In an unmanned helicopter's engine bay, fresh air must stay above the cooler's fans and spent air, up to 90 °C, below. This part separates the two. Positions are (to port, aft of mast) in mm.

- It rests at height 786 on the fans' plenum, with M5 threads at (±205, −359) and (±205, −539). The plenum's roof is closed between the fans.
- Two fan rings, 210 across, stand up through it at (±106, −449).
- The engine's air pipe, 44 across, passes at (−48, −600) and moves about 2 mm with the engine.
- Two hoses at (±110, −324) and a cable at (20, −276) need grommets for 14 mm holes.
- The bay runs from −638.75 to −211.75. The skin's inner face is about 266 from the centre at the front, 305 midway and 319 at the rear; a soft strip will close that gap.
- Pressure difference: 0.4 kPa.
- One per aircraft, 12 a year.

The pressure load is small: 0.4 kPa on about 0.17 m² is 67 N, or 17 N a screw. A flat, laser-cut plate of 1.5 mm 5052 is strong enough, and aluminium doesn't mind the 90 °C air. On four screws alone it isn't stiff enough, though: the pressure pushes it up, and over the 410 mm between screws it bows 1 to 7 mm, depending on how firmly they hold it. Spent air would then slip over the plenum's roof into the fans. So I bed the plate on that roof in a 5 mm bead of silicone sealant, all round the fans' opening, and tighten the screws while it is wet. The roof is 8.5 mm wide there at its narrowest. The sealant is a neutral-cure one, which doesn't attack aluminium. Even the whole 67 N, on the bead's 5400 mm², pulls with only 0.012 N/mm², which silicone holds easily.

The fan rings' centres are 212 mm apart. Two separate 211 mm holes would leave a 1 mm sliver between them, so I cut one long opening, 423 × 211 mm. The plenum's closed roof seals what lies between the rings.

The sides follow the skin's curve but stop 6 mm short of it. The soft strip bridges that gap, so the plate never rubs on a panel and can be a little out of place. At the ends it stops 1 mm from the bay's walls. Left open, these two slits would leak through about 1150 mm² together. I fill them with the same sealant, which also holds the plate's ends down. Whoever takes the plate out has to cut the silicone and lay it anew.

The air pipe has a 50 mm hole: 3 mm all round, against 2 mm of engine movement. Left open, that ring would be a leak of about 440 mm², and spent air would blow up through it beside the pipe. So I close it with a collar of 2 mm soft silicone, 38 mm inside and 70 mm outside, stretched over the pipe. Only its outer 5 mm are bonded to the plate's top, with the same sealant; the 8 mm from there to the pipe stay free and follow the engine.

The part in CadQuery (millimetres):

```python
"""Baffle. It parts the cooler's inlet from its outlet: air comes in above it through scoops and grilles, and leaves below through the gills and the openings in the belly. x is to port and y aft of the mast; z = 0 is the plate's underside, which lies at height 786."""

import math
import cadquery as cq

CLEAR = {3: 3.4, 4: 4.5, 5: 5.5, 6: 6.6, 8: 9, 10: 11, 12: 13}
SKIN_ROWS = [
    (-1122, 28, 558, 586, 614, 2, 2),
    (-1105, 64, 528, 586, 650, 2, 2),
    (-1060, 112, 496, 590, 700, 2.1, 2.1),
    (-980, 168, 466, 598, 758, 2.4, 2.3),
    (-850, 232, 434, 612, 830, 3, 2.5),
    (-640, 296, 402, 632, 938, 3.4, 2.7),
    (-420, 322, 404, 650, 1018, 3.3, 3),
    (-210, 334, 416, 662, 1050, 2.9, 3.2),
    (50, 336, 424, 668, 1060, 2.7, 3.2),
    (330, 326, 426, 672, 1050, 2.6, 3.1),
    (620, 294, 432, 674, 998, 2.4, 2.8),
    (900, 230, 458, 674, 906, 2.2, 2.4),
    (1200, 136, 540, 672, 806, 2, 2.1),
    (1500, 72, 602, 670, 750, 2, 2),
    (1880, 58, 606, 666, 728, 2, 2),
    (2120, 60, 602, 665, 730, 2, 2),
    (2200, 57, 606, 665, 726, 2, 2),
    (2250, 46, 619, 665, 711, 2, 2)]
TUMBLEHOME = 0.26             # how far the upper flanks lean in
WALL = 2
STATIONS = (-640, -210, 340, 900)
LAMP_Y = -276
BULKHEAD_T = 2.5
FIREWALL_T = 0.5
SHEET_T = 2
BAYS = [(STATIONS[0] + BULKHEAD_T / 2, STATIONS[1] - BULKHEAD_T / 2 - FIREWALL_T),
        *((a + BULKHEAD_T / 2, b - BULKHEAD_T / 2) for a, b in zip(STATIONS[1:], STATIONS[2:]))]
BAY_MID = [(a + b) / 2 for a, b in BAYS]
FIREWALL_Y = BAYS[0][1]
CORE_FRONT = -150
CORE_TANK = 12
PLENUM_END = 90
FAN_X = 106
FAN_Y = (CORE_FRONT + CORE_TANK + PLENUM_END) / 2
SHROUD_D = 210
SNORKEL_D, SNORKEL_AT = 44, (-48, -600)
BAFFLE_Z = 786
BAFFLE_T = 1.5
BAFFLE_GAP = 6
BAFFLE_POST = (205, 90)
BAFFLE_HOLE = 14
CAN_LENGTH = 140
CAN_AT = (110, 890)
CAN_NIPPLE = CAN_LENGTH - 30
CAN_HOSE_Y, BEACON_HOLE_AT = FIREWALL_Y - SHEET_T - CAN_NIPPLE, (20, LAMP_Y)


def between(rows, y):
    """The row at y, on curves that pass through the given ones and never overshoot them."""
    k = min(max(sum(r[0] <= y for r in rows) - 1, 0), len(rows) - 2)

    def rate(j, i):
        return (rows[j + 1][i] - rows[j][i]) / (rows[j + 1][0] - rows[j][0])

    def slope(j, i):
        p, q = rate(max(j - 1, 0), i), rate(min(j, len(rows) - 2), i)
        return 2 * p * q / (p + q) if p * q > 0 else 0
    h = rows[k + 1][0] - rows[k][0]
    t = (y - rows[k][0]) / h
    return [(1 + 2 * t) * (1 - t) ** 2 * rows[k][i] + t * (1 - t) ** 2 * h * slope(k, i) + t * t * (3 - 2 * t) * rows[k + 1][i] + t * t * (t - 1) * h * slope(k + 1, i) for i in range(1, len(rows[0]))]


def skin_xz(y, angle):
    """angle runs from the widest line to port (0) over the crown (90)."""
    half, low, mid, top, above, below = between(SKIN_ROWS, y)
    c, s = math.cos(math.radians(angle)), math.sin(math.radians(angle))
    power = above if s > 0 else below
    r = (abs(c) ** power + abs(s) ** power) ** (-1 / power)
    lean = TUMBLEHOME * math.tanh(3.5 * (above - 2)) * (r * s) ** 2 * (s > 0)
    return half * r * c * (1 - lean), mid + r * s * (top - mid if s > 0 else mid - low)


def skin_point(y, angle):
    x, z = skin_xz(y, angle)
    return cq.Vector(x, y, z)


def skin_normal(y, angle):
    return (skin_point(y + 0.5, angle) - skin_point(y - 0.5, angle)).cross(skin_point(y, angle + 0.1) - skin_point(y, angle - 0.1)).normalized()


def skin_angle(y, z):
    """The angle of the port flank at a height."""
    low, high = -90, 90
    for _ in range(30):
        middle = (low + high) / 2
        low, high = (middle, high) if skin_xz(y, middle)[1] < z else (low, middle)
    return low


def flank_line(z, depth):
    """In plan, so deep under the port skin, from one end of the engine bay to the other."""
    y0, y1 = BAYS[0][0] + 1, FIREWALL_Y - 1
    points = []
    for k in range(9):
        y = y0 + (y1 - y0) * k / 8
        angle = skin_angle(y, z)
        points.append((skin_point(y, angle).x - depth / skin_normal(y, angle).x, y))
    return points


BAFFLE_HOLES = [(CAN_AT[0], CAN_HOSE_Y), (-CAN_AT[0], CAN_HOSE_Y), BEACON_HOLE_AT]
BAFFLE_SCREWS = [(s * BAFFLE_POST[0], BAY_MID[0] + FAN_Y + t * BAFFLE_POST[1]) for t in (1, -1) for s in (1, -1)]

# Silicone sealant beds the plate on the plenum's roof round the fans' opening, and fills the slits at both ends. A soft collar closes the ring round the air pipe
edge = flank_line(BAFFLE_Z, WALL + BAFFLE_GAP)
plate = (
    cq.Workplane("XY")
    .moveTo(0, edge[0][1])
    .lineTo(*edge[0])
    .spline(edge[1:], includeCurrent=True)
    .lineTo(0, edge[-1][1])
    .close()
    .extrude(BAFFLE_T)
    .mirror("YZ", union=True)
)
openings = (
    cq.Workplane("XY")
    .pushPoints([(0, BAY_MID[0] + FAN_Y)])
    .slot2D(2 * FAN_X + SHROUD_D + 1, SHROUD_D + 1)
    .extrude(BAFFLE_T)
)
result = plate.cut(openings)
for d, points in ((SNORKEL_D + 6, [SNORKEL_AT]), (BAFFLE_HOLE, BAFFLE_HOLES), (CLEAR[5], BAFFLE_SCREWS)):
    result = result.cut(cq.Workplane("XY").pushPoints(points).circle(d / 2).extrude(BAFFLE_T))
```
